Each wheel of a small fighting robot is driven by a 16 mm gearmotor lying in a bore of the nylon body, and this part holds the motor there. With the shaft axis at the gearbox face as datum, the gearbox offers a 7 mm pilot and two M2 threads, 6 mm above and below the axis. The body has pilot holes for 3 mm screws 14.5 mm ahead of the axis and 6.5 mm above and below it. They are in the floor of a recess 1.9 mm deep, flush with the gearbox face, which runs from 19.7 mm ahead of the axis to 9.7 mm behind it and up to 11.7 mm above it, and is open below. The wheel's rim turns 3.4 mm outboard of the gearbox face; inside a 26 mm circle the wheel is hollow, with 6.9 mm free. Peak torque is 0.34 N·m, hits come through the wheel, and eight are needed a year.

The space beside the wheel's rim decides this part: 3.4 mm has to hold both the plate and running clearance. I use 1.9 mm aluminium 6061-T6, laser cut, which leaves 1.5 mm to the rim.

The two body screws lie 15.9 mm from the axis, under the rim, so their 3.5 mm holes are countersunk to 6 mm. The sink is 1.25 mm deep and leaves a straight land below it. The M2 screws sit inside the wheel's hollow, where ordinary heads have room, so their 2.2 mm holes stay plain.

Peak torque puts 340 / 12 = 28 N on each M2 screw and 340 / 13 = 26 N on each body screw, as those are 13 mm apart. Both are small.

The plate is 29 × 23 mm and reaches 19.5 mm ahead of the axis but only 9.5 mm behind, as the body screws are all in front. A 7.2 mm hole centres it on the gearbox pilot.

The part in build123d (millimetres):

```python
"""Motor plate."""

from build123d import *

SIDES = (-1, 1)
HOLE_3 = 3.5
SINK_3 = 6
SHEET = 1.9
MOTOR_PILOT_D, MOTOR_PCD, MOTOR_HOLE_D = 7, 12, 2.2
MOTOR_PLATE_Y, MOTOR_PLATE_H = (-19.5, 9.5), 23
MOTOR_SCREWS = [(0, s * MOTOR_PCD / 2) for s in SIDES]
MOTOR_PLATE_SCREWS = [(-14.5, s * 6.5) for s in SIDES]


def motor_plate_outline():
    """The origin is on the shaft axis at the gearbox face; x runs rearward, z outward."""
    with BuildSketch() as plate:
        with Locations((sum(MOTOR_PLATE_Y) / 2, 0)):
            RectangleRounded(MOTOR_PLATE_Y[1] - MOTOR_PLATE_Y[0], MOTOR_PLATE_H, 3)
        Circle(MOTOR_PILOT_D / 2 + 0.1, mode=Mode.SUBTRACT)
    return plate.face()


with BuildPart() as plate:
    extrude(motor_plate_outline(), SHEET, dir=(0, 0, 1))
    with Locations(*MOTOR_SCREWS):
        Hole(MOTOR_HOLE_D / 2)
    with Locations(*[(y, z, SHEET) for y, z in MOTOR_PLATE_SCREWS]):
        CounterSinkHole(HOLE_3 / 2, SINK_3 / 2, counter_sink_angle=90)

result = plate.part
```
